Two steel tubes of a tool arm meet at a right angle, and you're joining them. Datum: the point where their axes cross. One tube comes in level, the other hangs straight down. Both are 28 mm outside with a 3 mm wall, and each ends 28 mm short of the datum.

Each tube has a 6.1 mm cross hole 10 mm from its end, 38 mm from the datum. The level tube's hole is vertical; the hanging tube's hole runs parallel to the level tube.

The hanging tube carries 13 kg and up to 20 N m, in twist or in bending, either way round. There must be no play that the user can feel, and the joint has to come apart for service. Indoors, 150 a year.

Play and torque are dealt with separately. A pinch screw closes each bore on its tube and takes out the play. A 6 mm pin through clamp and tube carries the torque, so nothing depends on friction: 20 / 0.028 = 714 N, or 25 MPa in the pin.

The bores are 28.1 mm wide and 46 mm deep, in legs 41 mm across, which leaves 6.5 mm of wall. A 2 mm slit opens each bore for about 36 mm from its mouth and ends beside the pin, whose holes lie a quarter turn away in whole wall. An M8 screw crosses a lug 25 mm from the tube's axis.

Two legs at a right angle, each with a lug, would be slow to mill from a block. Investment casting in A356 gives the outside and the cored bores; boring, drilling, tapping and slitting finish it. The slits end in the curve of a 100 mm saw, which stops with its axis 59 mm from the tube's axis and, along the tube, 60 mm from the datum. The collars on its 22 mm arbor have a radius of 17 mm. The saw's axis stands 22 mm from the lug's tip, so they clear the lug by 5 mm; with an 80 mm saw it would stand only 12 mm away, and they would run 5 mm into the lug.

The part in FreeCAD (millimetres):

```python
"""Corner clamp."""

import FreeCAD as App
import Part
from FreeCAD import Vector

SLIP = 0.1
DOWEL_PRESS = 0.02  # the cross pins' holes are reamed this much under
LEAD = 0.5  # lead-in chamfer
CLEAR = {3: 3.4, 4: 4.5, 5: 5.5, 6: 6.6, 8: 9, 10: 11, 12: 13.5}
TUBE_D = 28
CORNER_L, CORNER_D, CORNER_NECK_D, CORNER_NECK, CORNER_BALL_D, CORNER_BORE_L = 74, 41, 37, 26, 42, 46
CORNER_LUG_AT, CORNER_LUG_OUT, CORNER_LUG_R, CORNER_LUG_L, CORNER_SEAT = 59, 25, 12, 34, 10
CORNER_SLIT, CORNER_SAW_D, CORNER_SLIT_END = 2, 100, 60  # the collars of an 80 saw would run into the lug
TUBE_PIN_D, TUBE_PIN_EDGE = 6, 10  # cross pins lock the tubes
CORNER_PIN_AT = CORNER_L - CORNER_BORE_L + TUBE_PIN_EDGE


def turned(points):
    """A turned piece about z, through corners (radius, z)."""
    corners = [Vector(r, 0, z) for r, z in points]
    section = Part.Face(Part.makePolygon(corners + corners[:1]))
    return section.revolve(Vector(0, 0, 0), Vector(0, 0, 1), 360)


def seat_hole(d, depth, lead=LEAD):
    """A hole that goes down from the origin; its lead-in runs on above the surface."""
    return turned([(0, lead), (d / 2 + 2 * lead, lead), (d / 2, -lead), (d / 2, -depth), (0, -depth)])


CORNER_LEGS = [
    App.Placement(Vector(0, 0, 0), App.Rotation(Vector(1, 0, -1), 180)),
    App.Placement(Vector(0, 0, 0), App.Rotation(Vector(0, 1, 0), 180)),
]


def corner_leg():
    leg = turned([(0, 0), (CORNER_NECK_D / 2, 0), (CORNER_NECK_D / 2, CORNER_NECK - 4), (CORNER_D / 2, CORNER_NECK), (CORNER_D / 2, CORNER_L), (0, CORNER_L)])
    leg = leg.makeFillet(2, [e for e in leg.Edges if e.BoundBox.ZMin > CORNER_L - 0.01])

    tip, low, high = CORNER_LUG_OUT + CORNER_LUG_R, CORNER_LUG_AT - CORNER_LUG_R, CORNER_LUG_AT + CORNER_LUG_R
    x = -CORNER_LUG_L / 2
    a, b = Vector(x, 0, low), Vector(x, CORNER_LUG_OUT, low)
    c, d = Vector(x, CORNER_LUG_OUT, high), Vector(x, 0, high)
    lug = Part.Face(Part.Wire([
        Part.makeLine(a, b),
        Part.Arc(b, Vector(x, tip, CORNER_LUG_AT), c).toShape(),
        Part.makeLine(c, d),
        Part.makeLine(d, a),
    ])).extrude(Vector(CORNER_LUG_L, 0, 0))
    leg = leg.fuse(lug).removeSplitter()

    # the root of the lug
    root = [e for e in leg.Edges if e.BoundBox.YMin > 1 and e.BoundBox.YMax < CORNER_LUG_OUT - 1]
    return leg.makeFillet(0.8, root)


def corner_body():
    """The corner clamp as cast, without its bores."""
    body = Part.makeSphere(CORNER_BALL_D / 2).rotated(Vector(0, 0, 0), Vector(1, 0, 0), 90)
    for leg in CORNER_LEGS:
        body = body.fuse(corner_leg().transformed(leg.toMatrix()))
    body = body.removeSplitter()
    body = body.makeFillet(2, [e for e in body.Edges if not e.Degenerated and type(e.Curve) == Part.Ellipse])
    knob = Part.makeSphere(8).rotated(Vector(0, 0, 0), Vector(1, 0, 0), 90)
    knob = knob.translated(Vector(0, 5 - CORNER_BALL_D / 2, 0))
    return body.fuse(knob).removeSplitter()


CORNER_SAW_Y = TUBE_D / 2 - 5 + CORNER_SAW_D / 2


def saw_slit():
    x, r, top = -CORNER_SLIT / 2, CORNER_SAW_D / 2, CORNER_SLIT_END + CORNER_L
    a, b = Vector(x, CORNER_SAW_Y - r, top), Vector(x, CORNER_SAW_Y - r, CORNER_SLIT_END)
    c, d = Vector(x, CORNER_SAW_Y + r, CORNER_SLIT_END), Vector(x, CORNER_SAW_Y + r, top)
    return Part.Face(Part.Wire([
        Part.makeLine(a, b),
        Part.Arc(b, Vector(x, CORNER_SAW_Y, CORNER_SLIT_END - r), c).toShape(),
        Part.makeLine(c, d),
        Part.makeLine(d, a),
    ])).extrude(Vector(CORNER_SLIT, 0, 0))


# the seam of the bore lies in the slit
bore_at = App.Placement(Vector(0, 0, CORNER_L), App.Rotation(Vector(0, 0, 1), 90))
pin_at = App.Placement(Vector(-CORNER_D / 2, 0, CORNER_PIN_AT), App.Rotation(Vector(0, 1, 0), -90))
screw_at = Vector(0, CORNER_LUG_OUT, CORNER_LUG_AT)
seat_at = Vector(-CORNER_SEAT, CORNER_LUG_OUT, CORNER_LUG_AT)

cuts = [
    seat_hole(TUBE_D + SLIP, CORNER_BORE_L).transformed(bore_at.toMatrix()),
    Part.makeCylinder(8 / 2, CORNER_LUG_L, screw_at, Vector(1, 0, 0)),  # M8 thread
    Part.makeCylinder(CLEAR[8] / 2, CORNER_LUG_L, screw_at, Vector(-1, 0, 0)),
    Part.makeCylinder(7, CORNER_LUG_L, seat_at, Vector(-1, 0, 0)),
    seat_hole(TUBE_PIN_D - DOWEL_PRESS, CORNER_D + 1).transformed(pin_at.toMatrix()),
    saw_slit(),
]

part = corner_body()
for leg in CORNER_LEGS:
    for tool in cuts:
        part = part.cut(tool.transformed(leg.toMatrix()))

result = part
Part.show(result)
```
